Two of these side pieces hold the axle of a fixed rear wheel on an indoor carrier, one at each side of the wheel.

Requirements, with the axle's centre as datum:
- Hold a 20 mm axle that doesn't turn.
- Meet the underside of a flat steel top plate 81 mm above the axle; the plate is 130 mm long fore and aft.
- Give a flat seat to a 30 mm washer outside (on the other piece, the axle's 29 mm head) and a 27 mm spacer inside, which the axle's nut draws tight.
- The axle is 75 mm over the floor, and 20 mm must stay free below.
- Load 1.5 kN upward on each piece.
- Both bores must line up, or the wheel runs askew.
- 240 pieces a year.

Pressure on the axle is low: 1,500 / (20 × 6) = 12.5 MPa in a 6 mm plate. Weld length and a flat seat matter more than strength, so a laser-cut S235 plate is enough.

The top edge is 120 mm long, which gives the weld a long base against fore-and-aft knocks and leaves 5 mm of top plate at each end. After 25 mm of upright edge the sides taper to the foot, since only the washer needs metal there. The foot ends 28 mm below the axle: 18 mm of steel under the bore, a full seat for the 30 mm washer, and 47 mm of free height over the floor.

The program draws the bore at its finished 20 mm, but the laser must cut it at 18 mm, or the reamer finds no metal to take. After welding, both cheeks are bored and then reamed to 20 mm in one setting, which puts them in line as long as the weld has pulled neither hole more than 1 mm aside.

The part in CadQuery (millimetres):

```python
"""Yoke cheek, drawn lying flat: the axle runs along z through the origin, and y points up."""

import cadquery as cq

REAR_D = 150
AXLE_D = 20
REAR_Z = REAR_D / 2
YOKE_T = 6
YOKE_TOP_T = 10
YOKE_TOP = 166
YOKE_L = 130


def symmetric(half):
    """The points of a right half, followed by those of the left."""
    return [*half, *[(-x, y) for x, y in half[::-1] if x]]


def make_yoke_cheek():
    top = YOKE_TOP - YOKE_TOP_T - REAR_Z
    return (
        cq.Workplane("XY")
        .polyline(symmetric([(24, -28), (YOKE_L / 2 - 5, top - 25), (YOKE_L / 2 - 5, top)]))
        .close()
        .extrude(YOKE_T)
        .edges("|Z").edges(">>Y[-2]").fillet(10)
        .edges("|Z").edges("<Y").fillet(20)
        .faces(">Z").workplane(origin=(0, 0, 0)).hole(AXLE_D)
    )


result = make_yoke_cheek()
```
